Datum: centre of the cross shaft, x forward, y left, z up, in mm.

This is the spine of a walking toy; 100,000 a year. Above it sit:
- an AA cell, 13.7 to 14.5 across and up to 50.5 long, axis at z 21.5, changed by hand, and its two wire contacts (base turns 10.6 across) against faces at x −31 and 26
- a handle with 3.2 pegs and legs at x 0, y ±11.3

Below it hang:
- a slide switch at x −42, holes 15 apart along y, knob 3 square with 3 of travel along y; its cover, with 1.1 walls, presses 3.5 deep onto the pegs that pass through those holes
- a gearbox with 2.4 holes at x 7.9, y ±11.3; its strap, 9 wide, hooks over z 13.3 at x 22.5, y ±9.9
- a gear of radius 5.5, 3 wide, turning at x 22.1, z 6.5

Two leads, 1.2 across, pass down through it from the contacts: one to the switch at x −34.7, y −5.5, and one to the motor at x 31, y 10.6.

Each side frame has two ribbed sockets for 3.7 pegs at x ±7.9, z 13.3, mouths at y ±23.5, 5 deep. Children squeeze the frames with 20 N. The works should show.

Nearly everything meets here, so one injection moulding in transparent ABS replaces a stack of brackets.

The plate is 2 mm thick with its top at z 13.3, where the strap hooks, and a 1.2 mm skirt stiffens its edge. The gear reaches z 12.0, above the plate's underside at 11.3, so a 1 mm relief clears it.

The cradle is 14.7 mm wide for the thickest cell. Two clips, 8 mm long, have barbs 12.4 mm apart, so they overlap even a 13.7 mm cell by 0.65 a side. Slits beside the clips let them bend. Their backs lean in, which leaves 1.5 mm to the handle's legs; the thickest cell opens the tips by about 1.3.

Each contact drops behind two lips and under two small barbs. Windows below all barbs let the mould form them without slides.

The four frame posts are straight 3.7 mm pegs with gussets, and end on the socket floors at y ±28.5, so a squeeze goes straight into the deck. Rims 2.4 mm high keep fingers off the strap's hooks.

The model, in CadQuery:

```python
"""Deck."""

import math
import cadquery as cq

DRAFT = 1
FINE_DRAFT = 0.6  # on tall walls, lips, slits and cores
PLAY = 0.2  # basic clearance of loose fits
CRUSH, CRUSH_RIB_D = 0.2, 0.7  # a pressed peg is this much larger than the circle of the ribs in its hole
THUMB_RIBS = 3  # in fits that the builder presses
RIB_LAND, RIB_RAMP = 1.5, 0.6  # each mm of land on a peg asks about 19 N of the thumb
RELIEF = 0.45
LEAD_IN = 0.3
FRAME_Y = 33.5
POST_X, POST_Z, POST_D = 7.9, 13.3, 3.7
SOCKET_FLOOR = 5
MODULE = 0.5
FACE = 3
WORM_TEETH, WORM_PINION, MIDDLE_TEETH, MIDDLE_PINION, OUTPUT_TEETH = 20, 16, 32, 14, 34
WORM_PD = 5
MOTOR_Z = -1
MIDDLE_AXIS = (MODULE * (OUTPUT_TEETH + MIDDLE_PINION) / 2, 0)
WORM_GEAR_Z = MOTOR_Z + (WORM_PD + MODULE * WORM_TEETH) / 2
WORM_GEAR_AXIS = (MIDDLE_AXIS[0] + math.sqrt((MODULE * (MIDDLE_TEETH + WORM_PINION) / 2) ** 2 - WORM_GEAR_Z**2), WORM_GEAR_Z)
BOSS_WALL = 1.2
EAR_Y = 11.3
EAR_T = 2.2
EAR_PEG_D = 2.4
DECK_T, SKIRT_H, WALL = 2, 1.2, 1.4
DECK_TOP, DECK_UNDER = POST_Z, POST_Z - DECK_T
DECK_TAIL, DECK_WAIST, DECK_SHOULDER, DECK_NOSE = -48.5, -12, 18, 54
TAIL_HALF, SHOULDER_HALF, DECK_CORNER_R = 13.5, 16, 5
CELL_D = 14.3
CELL_Z = 21.5
CRADLE_X, CRADLE_HALF, CRADLE_TOP, END_TOP = (-31, 26), 7.35, 21, 28
CLIP_X, CLIP_L, CLIP_Z, CLIP_BARB, CLIP_H, CLIP_WINDOW = -2.2, 8, 25.1, 1.15, 2, 3  # the barbs overlap the thinnest AA cell, 13.7, by 0.65 a side
CLIP_SLIT = 1  # frees the clips from their walls, so that they can bend
CLIP_RELIEF = 0.55  # the clips' backs lean in above the walls, so that they open for the thickest AA cell, 14.5, clear of the loop
CELL_RIBS = (-21, 13)
GUSSET_T, GUSSET_END = 1.3, 25
STRAP_X, STRAP_W, STRAP_T, STRAP_Y = 22.5, 9, 1.2, 9.9
HOOK = 0.8
GUARD_T, GUARD_H = 1.2, 2.4  # rims that keep fingers off the hooks
LOOP_D = 3.2
LOOP_FOOT_Y = 11.3
LOOP_SEAT = 15.5
LEAD_D, LEAD_HOLE, LEAD_SLIT = 1.2, (-34.7, -5.5), (31, 10.6)
SWITCH_X, SWITCH_SEAT, PAD_TOP = -42, 12.9, 14.5
SWITCH_W = 5.5
SWITCH_EARS = 19.4
SWITCH_PITCH = 15
SWITCH_PLATE = 0.4
KNOB_W = 3
SWITCH_TRAVEL = 3
COVER_WALL = 1.1
SWITCH_PEG_D, COVER_EAR_H = 1.9, 3.5
WIRE_D = 0.6
TAIL_R = 1.5
BASE_R = 5
POCKET_GAP, POCKET_LIP, POCKET_MOUTH, POCKET_HALF, POCKET_TOP = 1.25, 1.3, 4.4, 6.6, 26.5
POCKET_BARB, POCKET_BARB_Z, POCKET_RAMP = 0.3, 23.4, 0.8


def slope(height, degrees=DRAFT):
    return height * math.tan(math.radians(degrees))


def turned(points):
    """A round part about the z axis, from its profile in x and z."""
    return cq.Workplane("XZ").polyline(points).close().revolve(360, (0, 0, 0), (0, 1, 0))


def rounded_rect(width, height, r):
    return cq.Sketch().rect(width, height).vertices().fillet(r)


def peg(d, z0, z1, draft=0, lead=0):
    """A round peg or core from z0 to z1 that narrows toward z1, with a lead-in there."""
    r, way = d / 2 - slope(abs(z1 - z0), draft), math.copysign(1, z1 - z0)
    end = [(r, z1 - way * lead), (r - lead, z1)] if lead else [(r, z1)]
    return turned([(0, z0), (d / 2, z0), *end, (0, z1)])


def bore(d, mouth, floor, land):
    """The room of a round hole: a lead-in, then draft if it is deep, and a straight land at the floor."""
    way, drafted = math.copysign(1, floor - mouth), abs(floor - mouth) - LEAD_IN - land
    wide = d / 2 + slope(max(drafted, 0), FINE_DRAFT)
    step = [(d / 2, floor - way * land)] if drafted > 0.01 else []
    return turned([(0, mouth), (wide + LEAD_IN, mouth), (wide, mouth + way * LEAD_IN), *step, (d / 2, floor), (0, floor)])


def ribbed_bore(d, mouth, floor, land=RIB_LAND):
    """The room for a pressed peg of d. Ribs guide it from the mouth and are crushed on a land at the floor, so that a thumb presses it home."""
    way, r = math.copysign(1, floor - mouth), CRUSH_RIB_D / 2
    knee, ramp, top = floor - way * land, floor - way * (land + RIB_RAMP), mouth + way * 1.5 * LEAD_IN
    rib = turned([(0, floor), (r, floor), (r, knee), (r - CRUSH / 2, ramp), (r - CRUSH / 2 - slope(abs(top - ramp), FINE_DRAFT), top), (0, top)]).val()
    ribs = (
        cq.Workplane("XY")
        .polarArray((d - CRUSH + CRUSH_RIB_D) / 2, 90, 360, THUMB_RIBS)
        .eachpoint(lambda place: rib.moved(place), True)
    )
    return bore(d + RELIEF, mouth, floor, land / 2).cut(ribs)


def deck_plate(height, inset=0):
    """A plate with the deck's outline, from the foot of the skirt up."""
    tail, narrow, wide = DECK_TAIL + inset, TAIL_HALF - inset, SHOULDER_HALF - inset
    nose = DECK_NOSE - inset - DECK_SHOULDER
    return (
        cq.Workplane("XY", origin=(0, 0, DECK_UNDER - SKIRT_H))
        .moveTo(tail, -narrow)
        .lineTo(DECK_WAIST, -narrow)
        .spline([(DECK_SHOULDER, -wide)], tangents=[(1, 0), (1, 0)], includeCurrent=True)
        .ellipseArc(nose, wide, 270, 360)
        .ellipseArc(nose, wide, 0, 90)
        .spline([(DECK_WAIST, narrow)], tangents=[(-1, 0), (-1, 0)], includeCurrent=True)
        .lineTo(tail, narrow)
        .close()
        .extrude(height)
        .edges("|Z").edges("<X").fillet(DECK_CORNER_R - inset)
    )


def clip_windows():
    """The room under the barbs that hold the cell, through which the mould forms them."""
    return (
        cq.Workplane("YZ", origin=(CLIP_X - CLIP_L / 2, 0, 0))
        .polyline([(CRADLE_HALF - CLIP_WINDOW, DECK_UNDER), (CRADLE_HALF + 0.3, DECK_UNDER), (CRADLE_HALF + 0.1, CLIP_Z), (CRADLE_HALF - CLIP_BARB - 0.6, CLIP_Z)])
        .close()
        .extrude(CLIP_L)
        .mirror("XZ", union=True)
    )


def at_end_walls(part):
    """The part at the foot of each end wall's inner face, with x toward the cell."""
    return part.translate((CRADLE_X[0], 0, 0)).union(part.rotate((0, 0, 0), (0, 0, 1), 180).translate((CRADLE_X[1], 0, 0)))


def pocket_windows():
    """The room under the barbs that hold the contacts, through which the mould forms them."""
    inner, height = POCKET_MOUTH - PLAY, POCKET_BARB_Z - DECK_UNDER
    grow, lean = slope(height, FINE_DRAFT), slope(height, 3)  # more lean where steel shuts on steel
    blades = (
        cq.Workplane("XY", origin=(0, 0, DECK_UNDER))
        .moveTo(-PLAY / 4 - grow, inner - lean)
        .rect(POCKET_GAP + PLAY + 2 * grow, POCKET_HALF - inner + lean + grow, centered=False)
        .workplane(offset=height)
        .moveTo(-PLAY / 4, inner)
        .rect(POCKET_GAP + PLAY, POCKET_HALF - inner, centered=False)
        .loft()
        .mirror("XZ", union=True)
    )
    return at_end_walls(blades)


def pocket_lips():
    """Two lips in front of an end wall, each tied to it by a barb with a ramp on top."""
    wall_out, tip = CRADLE_HALF + WALL, BASE_R + WIRE_D / 2 - POCKET_BARB
    lip = (
        cq.Workplane("XY", origin=(0, 0, DECK_TOP))
        .polyline([(-WALL / 2, tip + POCKET_RAMP + PLAY), (POCKET_GAP, tip + POCKET_RAMP + PLAY), (POCKET_GAP, POCKET_MOUTH), (POCKET_GAP + POCKET_LIP, POCKET_MOUTH),
                   (POCKET_GAP + POCKET_LIP, wall_out - 0.2), (-WALL / 2, wall_out - 0.2)])
        .close()
        .extrude(POCKET_TOP - DECK_TOP, taper=FINE_DRAFT)
    )
    barb = (
        cq.Workplane("YZ", origin=(-WALL / 2, 0, 0))
        .polyline([(tip, POCKET_BARB_Z), (CRADLE_HALF, POCKET_BARB_Z), (CRADLE_HALF, POCKET_TOP), (tip + POCKET_RAMP, POCKET_TOP), (tip, POCKET_BARB_Z + 0.5)])
        .close()
        .extrude(WALL / 2 + POCKET_GAP + POCKET_LIP / 2)
    )
    return lip.union(barb).mirror("XZ", union=True)


def tail_slot(x):
    """A round-bottomed slot for a contact's tail, which widens to the top of the wall."""
    r = TAIL_R + WIRE_D / 2
    return (
        cq.Workplane("YZ", origin=(x - WALL, 0, 0))
        .moveTo(-r, CELL_Z)
        .threePointArc((0, CELL_Z - r), (r, CELL_Z))
        .lineTo(r + LEAD_IN, END_TOP - 1)
        .lineTo(r + 1, END_TOP)
        .lineTo(-r - 1, END_TOP)
        .lineTo(-r - LEAD_IN, END_TOP - 1)
        .close()
        .extrude(2 * WALL)
    )


def slit(width):
    """A drafted slit that is this wide at its foot, level with the loop's seats, and open at the top."""
    top = width / 2 + slope(END_TOP - LOOP_SEAT, FINE_DRAFT)
    return (
        cq.Workplane("XZ", origin=(0, TAIL_HALF, 0))
        .polyline([(-width / 2, LOOP_SEAT), (width / 2, LOOP_SEAT), (top, END_TOP), (-top, END_TOP)])
        .close()
        .extrude(2 * TAIL_HALF)
    )


def loop_seats():
    seat = ribbed_bore(LOOP_D, LOOP_SEAT, DECK_UNDER)
    return seat.translate((0, -LOOP_FOOT_Y, 0)).union(seat.translate((0, LOOP_FOOT_Y, 0)))


(rear, front), wall_out = CRADLE_X, CRADLE_HALF + WALL
post_end = FRAME_Y - SOCKET_FLOOR
slot_in, slot_out = STRAP_Y - PLAY / 2, STRAP_Y + STRAP_T + HOOK + PLAY / 2
deck = deck_plate(DECK_T + SKIRT_H).cut(deck_plate(SKIRT_H, SKIRT_H))

# Cradle: two side walls with a clip each, two end walls with pockets for the contacts, two ribs under the cell
side_walls = (
    cq.Workplane("XY", origin=((rear + front) / 2, 0, DECK_TOP))
    .pushPoints([(0, way * (CRADLE_HALF + WALL / 2)) for way in (-1, 1)])
    .rect(front - rear + WALL, WALL)
    .extrude(CRADLE_TOP - DECK_TOP, taper=FINE_DRAFT)
)
clips = (
    cq.Workplane("YZ", origin=(CLIP_X - CLIP_L / 2, 0, 0))
    .polyline([(CRADLE_HALF + 0.1, DECK_TOP), (wall_out + 0.2, DECK_TOP), (wall_out + 0.1, CRADLE_TOP), (wall_out - CLIP_RELIEF, CLIP_Z + CLIP_H),
               (CRADLE_HALF + 0.2, CLIP_Z + CLIP_H), (CRADLE_HALF - CLIP_BARB, CLIP_Z + 0.4), (CRADLE_HALF - CLIP_BARB, CLIP_Z), (CRADLE_HALF + 0.1, CLIP_Z)])
    .close()
    .extrude(CLIP_L)
    .mirror("XZ", union=True)
)
deck = deck.union(side_walls).union(clips)
for way in (-1, 1):
    deck = deck.cut(slit(CLIP_SLIT).translate((CLIP_X + way * (CLIP_L + CLIP_SLIT) / 2, 0, 0)))
deck = deck.union(at_end_walls(pocket_lips()))
for x in (rear - WALL / 2, front + WALL / 2):
    end_wall = (
        cq.Workplane("XY", origin=(x, 0, DECK_TOP))
        .rect(WALL + 0.2, 2 * wall_out + 0.2)
        .extrude(END_TOP - DECK_TOP, taper=FINE_DRAFT)
    )
    deck = deck.union(end_wall).cut(tail_slot(x))
corner_reach = 2 * (POCKET_GAP + POCKET_LIP)
corners = (
    cq.Workplane("YZ", origin=(-corner_reach, 0, 0))
    .polyline([(wall_out - 2.5, END_TOP), (wall_out + 0.5, END_TOP - 4), (wall_out + 0.5, END_TOP)])
    .close()
    .extrude(2 * corner_reach)
    .mirror("XZ", union=True)
)
deck = deck.cut(at_end_walls(corners))
cell_ribs = (
    cq.Workplane("XY", origin=(0, 0, DECK_TOP))
    .pushPoints([(x, 0) for x in CELL_RIBS])
    .rect(1, 2 * CRADLE_HALF + WALL)
    .extrude(CELL_Z - CELL_D / 2 - DECK_TOP)
)
deck = deck.union(cell_ribs)

# Posts for the two frames, with their gussets, and the seats of the loop
post_root, gusset_top = wall_out - WALL / 2, CRADLE_TOP - 0.5
gusset = (
    cq.Workplane("XY", origin=(0, 0, POST_Z))
    .moveTo(0, (GUSSET_END + post_root) / 2)
    .rect(GUSSET_T, GUSSET_END - post_root)
    .workplane(offset=gusset_top - POST_Z)
    .moveTo(0, (wall_out + 0.3 + post_root) / 2)
    .rect(GUSSET_T - 2 * slope(gusset_top - POST_Z), wall_out + 0.3 - post_root)
    .loft()
)
post = (
    peg(POST_D, post_root, post_end, lead=LEAD_IN)
    .rotate((0, 0, 0), (1, 0, 0), -90)
    .translate((0, 0, POST_Z))
    .union(gusset)
)
for x in (-POST_X, POST_X):
    deck = deck.union(post.translate((x, 0, 0)).mirror("XZ", union=True))
loop_bosses = (
    peg(LOOP_D + RELIEF + 2 * BOSS_WALL, DECK_TOP, LOOP_SEAT, DRAFT)
    .translate((0, LOOP_FOOT_Y, 0))
    .mirror("XZ", union=True)
)
deck = deck.union(loop_bosses).cut(loop_seats())

# Rims round the strap's hooks, higher than their tips
strap_plane = cq.Plane(origin=(STRAP_X, 0, DECK_TOP))
rims = (
    cq.Workplane(strap_plane)
    .placeSketch(rounded_rect(STRAP_W + 2 * (PLAY + GUARD_T), 2 * (slot_out + GUARD_T), 1.5 * GUARD_T))
    .extrude(GUARD_H, taper=DRAFT)
    .cut(cq.Workplane(strap_plane).rect(STRAP_W + 2 * PLAY, 2 * slot_out).extrude(GUARD_H))
    .cut(cq.Workplane(strap_plane).rect(2 * STRAP_W, 2 * CRADLE_HALF + WALL).extrude(GUARD_H))
)
deck = deck.union(rims)

# Switch pad, hollow below, and the pegs for switch and gearbox
pad = (
    cq.Workplane("XY", origin=(SWITCH_X, 0, DECK_TOP))
    .placeSketch(rounded_rect(SWITCH_W + 5, SWITCH_EARS + 4, 4))
    .extrude(PAD_TOP - DECK_TOP, taper=20)
)
pad_hollow = (
    cq.Workplane("XY", origin=(SWITCH_X, 0, DECK_UNDER))
    .placeSketch(rounded_rect(SWITCH_W + 2 * COVER_WALL + 1, SWITCH_EARS + 1, 2.6))
    .extrude(SWITCH_SEAT - DECK_UNDER)
)
switch_pegs = (
    peg(SWITCH_PEG_D, SWITCH_SEAT, SWITCH_SEAT - SWITCH_PLATE - COVER_EAR_H, lead=LEAD_IN)
    .translate((SWITCH_X, SWITCH_PITCH / 2, 0))
    .mirror("XZ", union=True)
)
ear_pegs = (
    peg(EAR_PEG_D - PLAY, DECK_UNDER, DECK_UNDER - EAR_T - 0.7, lead=LEAD_IN)
    .translate((POST_X, EAR_Y, 0))
    .mirror("XZ", union=True)
)
deck = deck.union(pad).cut(pad_hollow).union(switch_pegs).union(ear_pegs)

# Relief over the worm gear
gear_relief = (
    cq.Workplane("XY", origin=(WORM_GEAR_AXIS[0], 0, DECK_UNDER))
    .placeSketch(rounded_rect(8, FACE + 2, 0.8))
    .extrude(DECK_T / 2)
)
deck = deck.cut(gear_relief)

# Openings for the knob, the strap's hooks and the two leads
opening_h = PAD_TOP - DECK_UNDER
knob_opening = (
    cq.Workplane("XY", origin=(SWITCH_X, 0, DECK_UNDER))
    .rect(KNOB_W + 0.6, KNOB_W + SWITCH_TRAVEL + 0.6)
    .extrude(opening_h)
)
hook_openings = (
    cq.Workplane("XY", origin=(STRAP_X, 0, DECK_UNDER))
    .pushPoints([(0, way * (slot_in + slot_out) / 2) for way in (-1, 1)])
    .rect(STRAP_W + 2 * PLAY, slot_out - slot_in)
    .extrude(opening_h)
)
lead_hole = cq.Workplane("XY", origin=(*LEAD_HOLE, DECK_UNDER)).circle(LEAD_D / 2 + 0.3).extrude(opening_h)
lead_slit = (
    cq.Workplane("XY", origin=(LEAD_SLIT[0], SHOULDER_HALF, DECK_UNDER - SKIRT_H))
    .slot2D(2 * (SHOULDER_HALF - LEAD_SLIT[1]) + LEAD_D + PLAY, LEAD_D + PLAY, 90)
    .extrude(DECK_T + SKIRT_H)
)
deck = deck.cut(knob_opening).cut(hook_openings).cut(lead_hole).cut(lead_slit)
deck = deck.cut(clip_windows()).cut(pocket_windows())

result = deck
```
